- Needed: 400,000 a year, four to each folding toy drone.
- The part is the axle of one folding arm. It is put in from one side, after the arm, and also loads a detent spring.
- All distances run along the axis from the face that presses the spring.
- Spring: 3.2 outside, 2.2 inside, pushes with up to 14 N.
- On the spring's side of that face: two plastic cams with 2.1 bores, then the far cheek with a 2.1 bore from 9.15, then an M1.6 nut, 1.3 thick, whose near face is at 10.15. The nut cannot turn. Behind it the pin's tip has a blind hole 1.8 wide, which ends at 12.55.
- On the other side: the arm's barrel, bore 3.5, for the first 1.0, then the near cheek, bore 3.45, from 1.15 to 2.8, then an open recess 4 wide.
- The arm loads it sideways with about 5 N, and turns by hand.
- It must not work loose or squeeze the cheeks together.

A shoulder screw does all of this: axle, spring seat and fastener in one. The shank is 2 mm across and 10.15 mm long, so its shoulder tightens on the nut itself and the plastic cheeks are never clamped.

The head is 3.35 mm across and 2.8 mm high. It presses the spring and is also the bearing at that end, with 1 mm in the arm's barrel and the rest in the cheek.

Strength is ample: 5 N in the middle of a 10.3 mm span gives 5 × 10.3 / 4 = 13 N mm, or 16 MPa in a 2 mm shank. The weak place is the 1.15 mm relief, which lets the nut run up to the shoulder, so bolt steel is used and hardened to take the tightening.

At 400,000 a year the pin is cold headed and its thread rolled, with no bar turned away to make the head. A 1.5 mm hexagon socket lets it be driven inside the recess.

CAD program (build123d, mm):

```python
"""Hinge pin."""

from build123d import *

PIN_D, PIN_THREAD, PIN_PITCH, PIN_THREAD_L, PIN_EDGE = 2, 1.6, 0.35, 1.9, 0.2
PIN_RELIEF_D, PIN_RELIEF = 1.15, 0.3  # lets the nut run up to the shoulder
NUT_Y = -6.15
PIN_HEAD = 3.35
PIN_HEAD_H = 2.8
PIN_HEAD_Y = 4
PIN_KEY = 1.5
PIN_SOCKET = 1.5


def level(z):
    return Plane.XY.offset(z)


PIN_L, PIN_BLANK = PIN_HEAD_Y - NUT_Y, PIN_THREAD - 0.65 * PIN_PITCH


def pin_profile(rolled):
    """The hinge pin as (radius, z), with its thread and relief rolled or as the blank for them."""
    tip, end = -PIN_L - PIN_THREAD_L, -PIN_L - PIN_RELIEF
    thread = [(PIN_THREAD / 2, tip + PIN_EDGE), (PIN_THREAD / 2, end), (PIN_RELIEF_D / 2, end), (PIN_RELIEF_D / 2, -PIN_L)]
    blank = [(PIN_BLANK / 2, tip + PIN_EDGE / 2), (PIN_BLANK / 2, -PIN_L)]
    return [(0, tip), (PIN_BLANK / 2 - PIN_EDGE / 2, tip), *(thread if rolled else blank), (PIN_D / 2 - PIN_EDGE / 2, -PIN_L), (PIN_D / 2, PIN_EDGE - PIN_L), (PIN_D / 2, 0),
            (PIN_HEAD / 2 - PIN_EDGE / 2, 0), (PIN_HEAD / 2, PIN_EDGE), (PIN_HEAD / 2, PIN_HEAD_H - PIN_EDGE), (PIN_HEAD / 2 - PIN_EDGE, PIN_HEAD_H), (0, PIN_HEAD_H)]


with BuildPart() as pin:
    with BuildSketch(Plane.XZ):
        Polygon(*pin_profile(rolled=True), align=None)
    revolve(axis=Axis.Z)
    with BuildSketch(level(PIN_HEAD_H)):
        RegularPolygon(PIN_KEY / 2, 6, major_radius=False)
    extrude(amount=-PIN_SOCKET, mode=Mode.SUBTRACT)

result = pin.part
```
